Upper cover of an indoor delivery robot; it hides electronics and is wiped daily. Datum: x aft of the middle, y right, z above the floor, in mm.
- Rests at z 201, held by M4 screws at x -20, 105, 230, y ±204.
- Deck above: underside z 369, outline 704 × 470 with bowed nose. The deck must not rest on this part.
- It is lowered over a frame and boards within x -45 to 322, y ±191 (at the battery door, to x 344), a 20 mm post at x -240, y 0, and a 20 mm tube that runs aft from it.
- Camera on the centre line looks forward and 35 degrees down through a 96 × 47 pane centred at x -321, z 211.
- Battery door in the tail: 202 wide, up to z 315.
- Brake switch, 16 mm, in the tail: y 135, z 295.
- Drop sensors look forward and down through the floor near x -247, y ±192, and out of the tail at y ±182, z 228.
- 400 a year; little money for tools.

A cover 700 mm long, at 400 a year with little for tools, points to vacuum forming: one mould, and every opening routed afterwards. White ABS forms easily and wipes clean. Drawn from 5 mm sheet, it ends about 2.5 mm thick.

The shape is a tub with its floor at z 201. The sides lean out by one degree so that it leaves the mould, and the nose leans forward to meet the deck's outline. It is trimmed at z 368, 1 mm below the deck.

The floor is cut out from x -53 to 329 for frame and boards, with a 22 mm slot forward for the post and its tube, so the tub drops straight down. The rest stays as a flange that takes the six screws.

In the nose a recess is formed at the camera's angle, with a slot routed through it behind the pane. The door opening leaves 1.5 mm round the door. Slots of 66 × 22 mm and 22 mm holes let the sensors' beams out.

The model, in CadQuery:

```python
"""Shell."""

import math
import cadquery as cq

SIDES = (-1, 1)  # left, right
HALF_L, HALF_W = 352, 235
BOW_R, NOSE_CORNER_R, TAIL_CORNER_R = 1300, 38, 42
SILL_LOW = (124, -338, 0.5)
BAND_LOW = (191, -335, 3.3)
SHELL_LOW, SHELL_HIGH = (201, -337, 3), (369, -352, 0)  # one degree of draft on the sides
SHELL_T = 2.5
EDGE_R = 3
BAY_FRONT, BAY_REAR, BAY_HALF = -53, 329, 194  # opening in the floor
SPINE_SLOT_NOSE, SPINE_SLOT_HALF = -256, 11
NOTCH_HALF, NOTCH_X, NOTCH_LEAN = 50, -307, 35  # camera recess: the plane of its pane's outer face passes through x NOTCH_X at z 191
PANE_T = 2
PORT_L = 90
PORT_W = 13
PORT_AT = 31
DECK_T, DECK_GAP = 3, 1  # the deck rests on the frame, clear of the shell
DECK_Z = SHELL_HIGH[0] + DECK_T
DOOR_HALF = 101
DOOR_TOP = 315
DOOR_R = 2.5
DOOR_GAP = 1.5
RELEASE_AT, RELEASE_HOLE_D = (135, 295), 16.25  # y and z of the brake release in the shell's tail
NOSE_DROP_X, NOSE_DROP_Y, TAIL_DROP_Y, TAIL_DROP_Z = -229, 192, 182, 240  # middle of a sensor's two holes
DROP_SLOT, DROP_SLOT_AHEAD, DROP_WINDOW_D = (66, 22), 18, 22  # the beams' ways out
DROP_WINDOWS = [(s * TAIL_DROP_Y, TAIL_DROP_Z - 12) for s in SIDES]


def plan(nose, inset):
    """The robot's outline: bowed nose, straight sides and tail, round corners."""
    w, tail, r = HALF_W - inset, HALF_L - inset, BOW_R - inset
    shoulder = nose + r - math.sqrt(r * r - w * w)
    outline = (
        cq.Workplane("XY")
        .moveTo(shoulder, -w)
        .lineTo(tail, -w)
        .lineTo(tail, w)
        .lineTo(shoulder, w)
        .threePointArc((nose, 0), (shoulder, -w))
        .close()
        .val()
    )
    for corners, corner_r in (("<X", NOSE_CORNER_R), (">X", TAIL_CORNER_R)):
        vertices = cq.Workplane(obj=outline).vertices(corners).vals()
        outline = outline.fillet2D(corner_r - inset, vertices)
    return outline


def skin(low, high, wall=0):
    """The solid between two levels, less a wall."""
    lean = math.hypot(1, (high[1] - low[1]) / (high[0] - low[0]))
    wires = [
        plan(nose + wall * lean, inset + wall).moved(cq.Location((0, 0, z)))
        for z, nose, inset in (low, high)
    ]
    return cq.Workplane(obj=cq.Solid.makeLoft(wires, True))


def level(low, high, z):
    """The level at height z on the slope through two others."""
    return tuple(a + (b - a) * (z - low[0]) / (high[0] - low[0]) for a, b in zip(low, high))


PANE = cq.Plane(
    origin=(NOTCH_X, 0, BAND_LOW[0]),
    xDir=(0, -1, 0),
    normal=(-math.cos(math.radians(NOTCH_LEAN)), 0, -math.sin(math.radians(NOTCH_LEAN))),
)
PORT = PANE.toWorldCoords((0, PORT_AT, -PANE_T - SHELL_T / 2))


def bay_opening():
    bay = (
        cq.Workplane("XY")
        .center((BAY_FRONT + BAY_REAR) / 2, 0)
        .rect(BAY_REAR - BAY_FRONT, 2 * BAY_HALF)
        .extrude(DECK_Z)
        .edges("|Z")
        .fillet(10)
    )
    spine_slot = (
        cq.Workplane("XY")
        .center(SPINE_SLOT_NOSE / 2, 0)
        .rect(-SPINE_SLOT_NOSE, 2 * SPINE_SLOT_HALF)
        .extrude(DECK_Z)
        .edges("|Z")
        .fillet(6)
    )
    return bay.union(spine_slot)


def door_opening():
    """Through the shell's tail, seen from behind."""
    height = DOOR_TOP - SILL_LOW[0]
    return (
        cq.Workplane("YZ", origin=(BAY_REAR, 0, 0))
        .center(0, DOOR_TOP + DOOR_GAP - height / 2)
        .rect(2 * (DOOR_HALF + DOOR_GAP), height)
        .extrude(HALF_L - BAY_REAR)
        .edges("|X")
        .fillet(DOOR_R + DOOR_GAP)
    )


def drop_slots():
    """Through the shell's floor."""
    return (
        cq.Workplane("XY")
        .pushPoints([(NOSE_DROP_X - DROP_SLOT_AHEAD, s * NOSE_DROP_Y) for s in SIDES])
        .rect(*DROP_SLOT)
        .extrude(DECK_Z)
        .edges("|Z")
        .fillet(3)
    )


COVER_SCREWS = [(x, s * 204) for s in SIDES for x in (-20, 105, 230)]
COVER_HOLE_D = 5.5


def camera_recess(wall):
    w = NOTCH_HALF + wall
    recess = (
        cq.Workplane("XZ")
        .polyline([(-w, 0), (w, 0), (w + 3, 40), (-w - 3, 40)])
        .close()
        .extrude(80, both=True)
        .edges("|Y")
        .edges("<Z")
        .fillet(4.6 if wall else 2)
        .translate((0, 0, -PANE_T - wall))
    )
    return cq.Workplane(obj=recess.val().moved(PANE.location))


def camera_port():
    """Seen from below; on the slanted wall it is 19 high."""
    return cq.Workplane("XY").center(PORT.x, 0).slot2D(PORT_L, PORT_W, 90).extrude(PORT.z + PORT_W)


def shell_body(wall=0, past=0):
    low = level(SHELL_LOW, SHELL_HIGH, SHELL_LOW[0] + wall)
    high = level(SHELL_LOW, SHELL_HIGH, SHELL_HIGH[0] + past)
    body = (
        skin(low, high, wall)
        .faces("<Z")
        .edges()
        .fillet(1.7 if wall else EDGE_R)
        .cut(camera_recess(wall))
    )
    if wall:
        # the recess's rim, without the seams along its rounded corners
        around = cq.selectors.BoxSelector((-360, -60, 195), (-290, 60, 265))
        seams = cq.selectors.ParallelDirSelector(PANE.yDir)
        body = body.edges(around - seams).fillet(2.1)
    return body


above = cq.Workplane("XY", origin=(0, 0, SHELL_HIGH[0] - DECK_GAP)).rect(3 * HALF_L, 3 * HALF_W).extrude(10)
tail_holes = (
    cq.Workplane("YZ", origin=(BAY_REAR, 0, 0))
    .pushPoints(DROP_WINDOWS)
    .circle(DROP_WINDOW_D / 2)
    .extrude(HALF_L - BAY_REAR)
)
release_hole = (
    cq.Workplane("YZ", origin=(BAY_REAR, 0, 0))
    .moveTo(*RELEASE_AT)
    .circle(RELEASE_HOLE_D / 2)
    .extrude(HALF_L - BAY_REAR)
)
cover_holes = (
    cq.Workplane("XY", origin=(0, 0, SHELL_LOW[0]))
    .pushPoints(COVER_SCREWS)
    .circle(COVER_HOLE_D / 2)
    .extrude(5, both=True)
)

result = (
    shell_body()
    .cut(shell_body(SHELL_T, 1))
    .cut(above)
    .cut(bay_opening())
    .cut(camera_port())
    .cut(drop_slots())
    .cut(door_opening())
    .cut(tail_holes)
    .cut(release_hole)
    .cut(cover_holes)
)
```
